- Takes the drive from a small DC motor to the first wheel of a servo's gear train.
- Datum: the motor's front face, heights along its shaft.
- Shaft: 1.5 mm, ending at 3.7, with a fine knurl of 1.56 over its crests from 1.7 to 3.55. The pinion must stay on without glue.
- Wheel: acetal, 52 teeth, module 0.3, 20°, profile shift −0.2, centres 9.5 mm away, teeth from 1.9 to 3.1. It is lowered into mesh from above.
- Speeds: 14,800 rpm at the motor, about 3,130 at the wheel.
- Stall torque: 2.1 mN·m.
- Room: 4.6 mm diameter, from 1.5 to 4.0.
- Greased, indoors; 200,000 a year.

The speeds ask for 14,800 / 3,130 × 11 = 52, so 11 teeth drive the 52. At stall the tooth force is only 2.1 / 1.66 = 1.3 N. The hard point is the wall between teeth and bore.

A profile shift of +0.35 suits the wheel's centres, nearly removes undercut and leaves 0.63 mm of wall over the 1.5 mm bore. Brass takes the press fit at that thickness and cuts cleanly. The blank is turned, drilled and parted from rod in one holding, then hobbed and tumbled.

The bore is H9, and the knurl's crests bite into it. A small chamfer at its lower end starts the press. The pinion is 2 mm long, so it overlaps the wheel's 1.2 mm face at both ends. The upper ends of the teeth are chamfered to lead the wheel into mesh.

The model, in build123d:

```python
"""Motor pinion. z = 0 is its lower end, which sits 1.7 above the motor's front face."""

import math
from build123d import *

MOTOR_PINION = (0.3, 11, 0.35)
PRESSURE_ANGLE, ADDENDUM, DEDENDUM, THINNING, ROOT_ROUND = 20, 1, 1.25, 0.08, 0.4  # the last four in modules
MOTOR_SHAFT_D = 1.5
PINION_L = 2
PINION_CHAMFER = 0.15
PINION_BORE = MOTOR_SHAFT_D
UP = (Align.CENTER, Align.CENTER, Align.MIN)


def level(z):
    return Plane.XY.offset(z)


def tip_radius(teeth):
    module, count, shift = teeth
    return module * (count / 2 + shift + ADDENDUM)


def polar(radius, degrees):
    return radius * math.cos(math.radians(degrees)), radius * math.sin(math.radians(degrees))


def gear_outline(teeth, z, tooth_at=None, gap_at=None):
    """Involute teeth with round roots, a tooth or a gap centred on the given angle."""
    module, count, shift = teeth
    alpha = math.radians(PRESSURE_ANGLE)
    base, tip, root = module * count / 2 * math.cos(alpha), tip_radius(teeth), module * (count / 2 + shift - DEDENDUM)
    involute = lambda angle: math.tan(angle) - angle
    half = lambda r: math.degrees((math.pi / 2 + 2 * shift * math.tan(alpha) - THINNING) / count + involute(alpha) - involute(math.acos(min(base / r, 1))))
    foot, pitch = max(root + ROOT_ROUND * module, base), 360 / count
    middle = (foot + tip) / 2
    first = tooth_at if gap_at is None else gap_at + pitch / 2
    with BuildLine() as tooth:
        for side in (-1, 1):
            ThreePointArc(*(polar(r, side * half(r)) for r in (foot, middle, tip)))
        Line(polar(tip, -half(tip)), polar(tip, half(tip)))
        ThreePointArc(polar(foot, half(foot)), polar(root, pitch / 2), polar(foot, pitch - half(foot)))
    with BuildSketch(level(z)) as outline:
        make_face([edge.rotate(Axis.Z, first + k * pitch) for k in range(count) for edge in tooth.edges()])
    return outline.sketch


with BuildPart() as pinion:
    extrude(gear_outline(MOTOR_PINION, 0, tooth_at=90), PINION_L)
    # the teeth's ends lead the first gear into mesh
    with BuildPart(mode=Mode.INTERSECT) as blank:
        Cylinder(tip_radius(MOTOR_PINION) + PINION_CHAMFER, PINION_L, align=UP)
        chamfer(blank.edges().group_by(Axis.Z)[-1], 2 * PINION_CHAMFER)
    Cylinder(PINION_BORE / 2, PINION_L, align=UP, mode=Mode.SUBTRACT)
    Cone(PINION_BORE / 2 + PINION_CHAMFER, PINION_BORE / 2, PINION_CHAMFER, align=UP, mode=Mode.SUBTRACT)

result = pinion.part
```
